- Trim for the outer side of a mower's 200 mm drive wheel; it hides the wheel's centre screw.
- Datum: on the wheel's axis, 1 mm inboard of its inner face; z outward, mm.
- The wheel has a flat web at z 37. From a radius of 62 there, a cone opens to a radius of 72 at z 46.6. The wheel's outer face is at z 49.
- Three slots pierce the web, 120° apart: 3.2 radially by 8.8, middle at a radius of 60.5. Each has a ledge at z 26, facing inward along the axle.
- The screw's head stays below the web.
- Stay within z 52, which sets the mower's width.
- Taken off without damage to reach the screw, a few times in its life.
- Mud, stones, kerbs, strong sun.
- Two a mower, 60,000 a year.

Nothing loads this cover but knocks, so it should cost little and go on without screws. I mould it in ASA for the sun, with three snap hooks for the wheel's slots.

Each hook is 1.7 mm thick and about 11 mm long, and its barb catches 0.6 mm behind the ledge. Pushing it in strains the root by 1.5 × 1.7 × 0.6 / 11² = 1.3 %, which ASA stands. The barb is square, so each hook must be pushed clear with a thin blade to take the cover off; that is still to be tested.

The rim keeps the barbs on their ledges. It has 0.2 mm of play to each side in the wheel's cone, and 0.3 mm once the cover lifts by the 0.1 mm between barb and ledge, so each barb keeps 0.3 mm at worst. With a rim 0.3 mm smaller in radius the play would come to 0.6 mm, and a knock could slide a barb right off its ledge.

Barbs normally need slides. Here six spokes leave open windows between them, and the hooks stand in the middle of three windows. The cavity reaches through and forms the barbs, so they let the tool open straight; so do the spokes' hollows, as told below.

The rim is a thin cone that lies in the wheel's own cone, 71.8 mm in radius at its edge. A closed boss, 25 mm in radius, covers the screw. Spokes and boss are hollow behind, with walls near 2 mm, to avoid sink marks. The wide lower part of each hollow runs right out through the rim's cone, and the narrow upper part to 67.3 mm from the axis, so the core comes free. If they ended at 65.5 and 65 mm, the narrow part would reach 0.6 mm further out than the wide part below it and lock the core, and a lump about 5 mm thick would be left at the spoke's outer end. The spokes' outer ends still miss the even wall: the lump there is nearly 4 mm thick, about twice the walls, so a sink mark must be expected there. The highest point is at z 50.3.

The part in FreeCAD (millimetres):

```python
"""Wheel cover."""

import math
import FreeCAD as App
import Part
from FreeCAD import Vector

WHEEL_W = 50
COVER_R, BOSS_R, SPOKES, SPOKE_PHASE, WEB_Z = 71.8, 25, 6, 18, 37  # the rim has 0.2 of play in the wheel's cone
HOOK_R, HOOK_Z = 59.2, 26


def outline(corners):
    """A front face (in XZ) through corners (x, z) or (x, z, radius)."""
    points = [Vector(c[0], 0, c[1]) for c in corners]
    bends = []
    for k, (p, corner) in enumerate(zip(points, corners)):
        before = (p - points[k - 1]).normalize()
        after = (points[(k + 1) % len(points)] - p).normalize()
        radius = corner[2] if len(corner) > 2 else 0
        if radius:
            turn = before.getAngle(after)
            reach = radius * math.tan(turn / 2)
            inward = (after - before).normalize()
            mid = p + inward * (radius * (1 / math.cos(turn / 2) - 1))
            bends.append((p - before * reach, mid, p + after * reach, radius))
        else:
            bends.append((p, p, p, 0))
    edges = []
    for (a, mid, b, radius), following in zip(bends, bends[1:] + bends[:1]):
        if radius:
            edges.append(Part.Arc(a, mid, b).toShape())
        edges.append(Part.makeLine(b, following[0]))
    return Part.Face(Part.Wire(edges))


def rectangle(w, h, x=0, y=0):
    return [(x + i * w / 2, y + j * h / 2) for i, j in ((1, -1), (1, 1), (-1, 1), (-1, -1))]


def slope(degrees):
    return math.tan(math.radians(degrees))


def section(corners, z, inset=0):
    """A closed wire at z through counterclockwise corners (x, y), moved inward by inset."""
    points = [Vector(x, y, z) for x, y in corners]
    moved = []
    for k, p in enumerate(points):
        before = (p - points[k - 1]).normalize()
        after = (points[(k + 1) % len(points)] - p).normalize()
        inward = Vector(0, 0, 1).cross(before + after).normalize()
        moved.append(p + inward * (inset / math.cos(before.getAngle(after) / 2)))
    return Part.makePolygon(moved + moved[:1])


def prism(corners, z0, z1, draft):
    """The outline, of its size at z0, raised or sunk to z1; it narrows by draft on the way."""
    return Part.makeLoft([section(corners, z0), section(corners, z1, abs(z1 - z0) * slope(draft))], True, True)


def along(profile, y0, y1):
    """A front profile (x, z) drawn out from y0 to y1."""
    return outline(profile).translated(Vector(0, y0, 0)).extrude(Vector(0, y1 - y0, 0))


def turned(profile):
    """A profile (radius, z) revolved about z."""
    return outline(profile).revolve(Vector(0, 0, 0), Vector(0, 0, 1), 360)


def ring_of(shape, count, start=0):
    return [shape.rotated(Vector(0, 0, 0), Vector(0, 0, 1), start + 360 * k / count) for k in range(count)]


HOOK_ANGLE = SPOKE_PHASE + 180 / SPOKES

top = WHEEL_W
part = turned([(59.5, WEB_Z), (60, WEB_Z + 1.6), (68.5, top - 2.6), (69, top, 0.6), (COVER_R - 0.1, top, 0.8), (COVER_R, top - 3), (61.8, WEB_Z)])
spoke = [
    prism([(21, -11), (30, -13.5), (68.5, -13.5), (68.5, 13.5), (30, 13.5), (21, 11)], WEB_Z, top - 4.5, 10),
    prism([(28, -4), (39, -7.5), (69.5, -7), (69.5, 7), (39, 7.5), (28, 4)], top - 5, top - 0.6, 16),
]
part = part.multiFuse([s for body in spoke for s in ring_of(body, SPOKES, SPOKE_PHASE)])
part = part.fuse(turned([(0, WEB_Z), (BOSS_R + 0.2, WEB_Z), (BOSS_R, top - 4, 1.5), (20.5, top - 3), (20, top - 1, 1), (10, top + 0.3, 60), (0, top + 0.3)]))

# The wide part of each hollow runs out through the rim's cone, so that the narrow part above it doesn't lock the core
inside = [
    prism([(20, -8), (30, -11.3), (70, -11.3), (70, 11.3), (30, 11.3), (20, 8)], WEB_Z, top - 6.6, 10),
    prism([(31, -2.6), (39.5, -5.7), (67.3, -5.3), (67.3, 5.3), (39.5, 5.7), (31, 2.6)], top - 7, top - 2.7, 16),
]
part = part.cut([s for body in inside for s in ring_of(body, SPOKES, SPOKE_PHASE)])
part = part.cut([
    turned([(0, WEB_Z), (BOSS_R - 1.9, WEB_Z), (BOSS_R - 2.1, top - 5.8), (18.5, top - 5), (18, top - 3), (9, top - 1.9), (0, top - 1.9)]),
    turned([(61.8, WEB_Z), (COVER_R, top - 3), (COVER_R + 2, top - 3), (COVER_R + 2, WEB_Z - 1), (61.8, WEB_Z - 1)]),
])

hook = along([(HOOK_R + 1.9, WEB_Z + 0.5), (HOOK_R + 0.2, WEB_Z + 0.5), (HOOK_R + 0.1, HOOK_Z - 0.1), (HOOK_R - 0.9, HOOK_Z - 0.1), (HOOK_R - 0.9, HOOK_Z - 1.1), (HOOK_R + 0.6, HOOK_Z - 3.8), (HOOK_R + 1.6, HOOK_Z - 3.8)], -5, 5)
hook = hook.common(prism(rectangle(10, 7, x=HOOK_R), WEB_Z + 1, HOOK_Z - 4, 0.6))
part = part.multiFuse(ring_of(hook, 3, HOOK_ANGLE))

result = part.removeSplitter()
Part.show(result)
```
